Crews refill a drone's granule hopper every few minutes, often in gloves. Design its lid.

- The mouth is flat. Half its outline runs through (−46, 176), (−24, 202), (134, 202) and (252, 130) mm, and the other half mirrors it across y = 0. Corners have a 24 mm radius.
- Below the rim a band 18 mm high stands 2 mm proud of the neck, with a sloping underside about 4.5 mm high. The mouth's wall is 2.5 mm thick, and the hopper's shoulder lies about 27 mm below the rim.
- The lid must hold against the wash of the rotors and keep rain out of the load.
- It opens and shuts by hand without loose parts.
- Fertiliser dust, sun, 0 to 40 °C.
- 30,000 a year.

Catches that bend at every refill call for polypropylene, which stands repeated flexing and fertiliser. Plain grades turn brittle in the sun and near 0 °C, so it must be an impact copolymer with UV stabiliser. The lid is one injection moulding, so it has no small parts to lose.

Three clips hook under the mouth's band: two on the long straight edge at x −46 and one opposite at x 252. Three points hold the lid without rocking. Each barb is 32 mm wide and reaches 1.5 mm under the band, still 0.5 mm clear of the neck. Its lower face slopes, so the lid snaps on when pressed.

The clips stand only 4 mm beyond the skirt, which gives a gloved hand no hold. So a pull tab stands out above the clip at x 252, level with the top, 60 mm wide, 25 mm long and 2.5 mm thick. The hopper's shoulder, 27 mm below, leaves room for fingers under it. Lifting the tab also tips that barb outward, off the band. The outsides of skirt and clips narrow downward, so that the steel under the tab can draw away with the core's half of the mould.

A skirt 14 mm deep runs round the mouth and sheds rain outside the rim. Its draft leaves 0.9 mm of play at the skirt's lower edge and 0.4 mm at the rim. That is tight for two mouldings 400 mm wide: to be tried on the largest mouths. The top is 2.5 mm thick. Its middle is raised and three ribs run under it, since a flat sheet 400 mm wide would flap in the wash.

The top is closed above the barbs at its full 2.5 mm. Windows there would let steel reach through to form the barbs, and the mould would need no lifters. But they would reach 0.7 mm past the rim's inner edge. Each would leave a slot 39 mm long open to the load, and rain running off the top would drip in. So three lifters in the mould's core form the barbs instead. Each must come 6.7 mm inward to clear its barb, and moves 8 mm.

The closed top ties each clip to the lid's edge, so the edge bends as the lid snaps on. A barb that gives way by 1.5 mm, 21.5 mm below the rim, turns the edge by 0.07 radians. Taken up in the flat border alone, 16 mm wide, that strains the top by 0.07 × 1.25 / 16, or 0.5%, which polypropylene stands at every refill.

The model, in CadQuery:

```python
"""Hopper lid. z = 0 lies on the hopper's mouth; three clips catch under its lip."""

import cadquery as cq

MOUTH = [(-46, 176), (-24, 202), (134, 202), (252, 130)]
LID_SKIRT = 14
LID_BARB = 21.5
LID_TAB = (60, 25)  # width; length beyond the clip
LID_CLIPS = [cq.Location((MOUTH[0][0], y, 0), (0, 0, 180)) for y in (-110, 110)] + [
    cq.Location((MOUTH[-1][0], 0, 0))
]


def mouth_outline(z, by):
    """The mouth with corners of radius 24, grown, at height z."""
    points = [(x, -y, z) for x, y in MOUTH] + [(x, y, z) for x, y in reversed(MOUTH)]
    wire = cq.Wire.makePolygon([cq.Vector(*p) for p in points], close=True)
    wire = wire.fillet2D(24, wire.Vertices())
    return cq.Workplane("XY").newObject([wire]).toPending().offset2D(by)


def oblong(u0, u1, width, r, z):
    """A rectangle from u0 to u1 with corners of radius r, at height z."""
    return (
        cq.Workplane("XY", origin=((u0 + u1) / 2, 0, z))
        .rect(u1 - u0 - 2 * r, width - 2 * r)
        .offset2D(r)
    )


def at_clips(part):
    return cq.Workplane("XY").newObject([part.val().moved(clip) for clip in LID_CLIPS])


# skirt and clips narrow downward, so that the steel under the tab can leave
lid = mouth_outline(2.5, 3.6).extrude(-LID_SKIRT - 2.5, taper=1)
lid = lid.union(mouth_outline(2.5, -16).extrude(4.5, taper=40))
lid = lid.union(at_clips(oblong(-2, 7.8, 43.6, 2, 2.5).extrude(-LID_BARB - 5.5, taper=1)))

# pull tab
width, length = LID_TAB
tab = oblong(-6, 7.8 + length, width, 8, 2.5).extrude(-2.5, taper=1)
lid = lid.union(tab.translate((MOUTH[-1][0], 0, 0)))

lid = lid.cut(mouth_outline(-LID_BARB - 3, 1.3).extrude(LID_BARB + 3, taper=2))
lid = lid.cut(mouth_outline(0, -17).extrude(4.5, taper=40))

ribs = (
    cq.Workplane("XY", origin=(97.5, 0, 4.6))
    .rarray(1, 90, 1, 3)
    .rect(215, 1.8)
    .extrude(-6.6, taper=1)
)
lid = lid.union(ribs)

# The room above a barb, under the closed top. A lifter forms it, and leaves it inward.
lifter_room = (
    cq.Workplane("XY")
    .polyline([(-2, -19.6), (5.2, -19.2), (5.2, 19.2), (-2, 19.6)])
    .close()
    .extrude(-LID_BARB)
)
barb = (
    cq.Workplane("XZ")
    .polyline(
        [
            (2, -LID_BARB - 3),
            (1.3, -LID_BARB - 3),
            (-1.5, -LID_BARB - 0.8),
            (-1.5, -LID_BARB),
            (2, -LID_BARB),
        ]
    )
    .close()
    .extrude(16, both=True)
)
lid = lid.cut(at_clips(lifter_room)).union(at_clips(barb))

result = lid
```
